This is the fixed upper end of a soft pneumatic arm, 11.75 mm across: it closes three air chambers at up to 3 bar, anchors a 1.67 mm catheter on the axis, and hangs the arm in a clamp. The chambers, their corners rounded to 0.35 mm, lie inside 5.125 mm radius, parted by 0.8 mm walls at 0°, 120° and 240°, round a hub of 1.8 mm radius with a lobe of 1.5 mm radius centred 1.5 mm out on each wall; three 0.6 mm tubes feed them, and three more must slide through into the hub, 1.7 mm out and 0.23 mm clockwise of each wall's line. Measured from the clamp's underside, the arm's soft end lies 5.5 mm below and the clamp's shoulder 6.5 mm above, in a 12.05 mm seat with a flat at 0° and an M3 screw crossing at 180°, 6.7 mm off the axis and 4 mm up; ten a year.

Six fine holes and three shaped plugs in an 11.75 mm part suit resin printing, with the plugs upward so that no support marks their glue faces.

The disk is 3 mm thick. Its plugs follow the chambers with a 0.04 mm glue gap, reach 1.25 mm in, and so centre and clock the soft body. Feed holes sit 3.6 mm out, in mid-chamber. Tube holes are printed at 0.7 mm and the catheter's at 1.75 mm, then drilled to 0.75 and 1.8 mm, because fine holes print small.

A neck 9 mm high fills the distance to the clamp's shoulder. It is hollow, 8.2 mm inside, so all the tubes rise through it. A 0.6 mm flat sets the chambers' direction.

The crossing screw runs in a notch, so the arm cannot drop out of a slack clamp. The notch leaves 0.9 mm of the neck's wall.

CAD program (CadQuery, mm):

```python
"""Base disk. z = 0 is the disk's upper face, 2.5 mm below the clamp's underside; the neck points up."""

import math
import cadquery as cq

ARM_D = 11.75
PLUG_LENGTH = 1.25  # the plugs reach so far into the chambers
OUTER_WALL = 0.75
CHAMBER_R = ARM_D / 2 - OUTER_WALL
CHAMBERS, PARTITION, CHAMBER_FILLET = 3, 0.8, 0.35
HUB_BORE, HUB_WALL = 2, 0.8  # the core backs the hub from inside
CHANNEL_D, CHANNEL_AT = 1.4, 1.5  # a side channel of the hub in line with each partition
DISK_THICK, DISK_EDGE = 3, 0.2
NECK_HEIGHT, NECK_BORE = 9, 8.2  # the base disk's hollow neck, which the clamp grips
KEY_FLAT = 0.6  # down the neck; it clocks the chambers in the clamp
GLUE_GAP, PLUG_LEAD = 0.04, 0.2
CORE_HOLE = 1.75
PIPE_HOLE = 0.7
PORT_AT, PASSAGE_AT = 3.6, 1.7  # radii of the chamber ports and of the pipes in the hub
CROSSING_SLANT, KNEE_R = 35, 2.5  # each sliding tube bends aside at the hub's far end; this sets how far off the wall's line it passes here
PLATE_THICK = 10
LEG_HEIGHT = 150
UNDERSIDE = PLATE_THICK + LEG_HEIGHT
DECK = UNDERSIDE + PLATE_THICK
ROOT_HEIGHT = 4.5  # of the arm's soft end above UNDERSIDE; the clamp's underside is at DECK
SCREW_HOLE = 3.4
LEAD_IN = 0.4
CLAMP_HEIGHT = 8
PINCH_AT = 6.7  # the pinch screw runs 0.7 deep through a notch of the neck, so the arm can't drop out of a slack clamp

BASE_Z = UNDERSIDE + ROOT_HEIGHT + DISK_THICK
PINCH_Z = DECK + CLAMP_HEIGHT / 2 - BASE_Z
KNEE_ASIDE = KNEE_R * (1 - math.cos(math.radians(CROSSING_SLANT)))
PASSAGE = (PASSAGE_AT, -KNEE_ASIDE / 2)  # of the first sliding tube, in this disk and down the hub


def chamber_section(inset=0):
    """The three air chambers, or with an inset the plugs that fit them."""
    wall = HUB_WALL + inset
    return (
        cq.Sketch()
        .circle(CHAMBER_R - inset)
        .circle(HUB_BORE / 2 + wall, mode="s")
        .parray(CHANNEL_AT, 0, 360, CHAMBERS)
        .circle(CHANNEL_D / 2 + wall, mode="s")
        .reset()
        .parray(ARM_D / 4, 0, 360, CHAMBERS)
        .rect(ARM_D / 2, PARTITION + 2 * inset, mode="s")
        .reset()
        .vertices()
        .fillet(CHAMBER_FILLET)
        .reset()
    )


# a disk below z = 0, with the core's hole
blank = (
    cq.Workplane("XY")
    .circle(ARM_D / 2)
    .extrude(-DISK_THICK)
    .edges("%CIRCLE")
    .chamfer(DISK_EDGE)
    .faces(">Z")
    .workplane(origin=(0, 0, 0))
    .hole(CORE_HOLE)
)

# three plugs that centre and clock the segment
plugs = (
    cq.Workplane("XY", origin=(0, 0, -DISK_THICK))
    .placeSketch(chamber_section(GLUE_GAP))
    .extrude(-PLUG_LENGTH)
    .faces("<Z")
    .edges()
    .chamfer(PLUG_LEAD)
)

# the neck, with its flat at 0° and the pinch screw at 180°
flat = cq.Workplane("XY", origin=(ARM_D / 2 - KEY_FLAT, 0, -DISK_EDGE)).box(
    ARM_D, 2 * ARM_D, NECK_HEIGHT + DISK_EDGE, centered=(False, True, False)
)
neck = (
    cq.Workplane("XY", origin=(0, 0, -DISK_EDGE))
    .circle(ARM_D / 2)
    .extrude(NECK_HEIGHT + DISK_EDGE)
    .cut(flat)
    .faces(">Z")
    .edges()
    .chamfer(LEAD_IN)
    .faces(">Z")
    .workplane(origin=(0, 0, 0))
    .hole(NECK_BORE)
)

# notch for the pinch screw
notch = (
    cq.Workplane("XZ", origin=(-PINCH_AT, 0, PINCH_Z))
    .circle(SCREW_HOLE / 2)
    .extrude(ARM_D / 2, both=True)
)

disk = blank.union(plugs).union(neck).cut(notch)

# feed holes of the chambers
disk = (
    disk.faces(">Z")
    .workplane(origin=(0, 0, 0))
    .polarArray(PORT_AT, 180 / CHAMBERS, 360, CHAMBERS)
    .hole(PIPE_HOLE)
)

# the three tubes that go on into the hub slide in these
disk = (
    disk.faces(">Z")
    .workplane(origin=(0, 0, 0))
    .polarArray(
        math.hypot(*PASSAGE),
        math.degrees(math.atan2(PASSAGE[1], PASSAGE[0])),
        360,
        CHAMBERS,
    )
    .hole(PIPE_HOLE)
)

result = disk
```
